- Connects the middle phase of a bypass contactor to the output bus below it, so that the load can run straight from the mains.
- Datum: the contactor's M12 terminal thread, in a flat face 60 mm wide.
- The lower joint is an M12 bolt 410 mm straight below, through a spacer 40 mm across. Both seats lie in one plane.
- Another phase's bus crosses 320 mm below the datum, with its front 44 mm behind that plane.
- The outer phases have parallel conductors at 110 mm pitch on both sides.
- 903 A continuous at 480 V, and 80 kA peak in a fault.
- One per product, 100 a year.

Both seats are level and in line, so the conductor can be a straight flat bar with no bend. I saw it from 60 x 10 ETP copper, drill it in a jig and tin it.

The length is 450 mm, with a 13.5 mm hole 20 mm from each end. The width matches the contactor's terminal. At a hole 465 mm² carry 903 A, so 1.9 A/mm².

Because the bar stays flat, it keeps the full 44 mm of air to the bus that it crosses. Its neighbours are 50 mm away, edge to edge.

In a fault those neighbours push sideways, across the 60 mm width. At 110 mm pitch that is 11.6 kN/m. Between single bolts 410 mm apart it makes 0.24 kN m at mid-length, or 41 MPa.

The model, in FreeCAD:

```python
"""Bypass bar L2. The origin is the contactor's terminal thread, in the plane of the seats; x runs down to the output bus, and z to the front."""

import FreeCAD as App
import Part
from FreeCAD import Vector

CLEAR = {4: 4.5, 5: 5.5, 6: 6.6, 8: 9, 10: 11, 12: 13.5, 16: 17.5, 24: 26}  # ISO 273 medium holes
BAR_W = 60
BAR_T = 10
BAR_END = 20
BUS_PITCH = 90
SHORT_END = 16  # from an M10 hole to the bar's end; this bar has none
CONTACTOR_REACH = 145
LINK = 75
UPPER_CONTACTOR_Z = 1505
OUTPUT_CONTACTOR_Z = 640
OUTPUT_Z = [OUTPUT_CONTACTOR_Z + CONTACTOR_REACH + LINK + k * BUS_PITCH for k in range(3)]


def flat_bar(large, small=(), threads=()):
    """Bar 60 x 10 along x with holes for M12 and M10, and threads M12. A lap takes one bolt with a conical washer."""
    ends = [x + s * end for row, end in ((large, BAR_END), (small, SHORT_END), (threads, BAR_END)) for x in row for s in (-1, 1)]
    bar = Part.makeBox(max(ends) - min(ends), BAR_W, BAR_T, Vector(min(ends), -BAR_W / 2, 0))
    for row, d in ((large, CLEAR[12]), (small, CLEAR[10]), (threads, 12)):
        for x in row:
            bar = bar.cut(Part.makeCylinder(d / 2, BAR_T, Vector(x, 0, 0)))
    return bar


phase = 1

result = flat_bar([0, UPPER_CONTACTOR_Z - CONTACTOR_REACH - OUTPUT_Z[phase]])
Part.show(result)
```
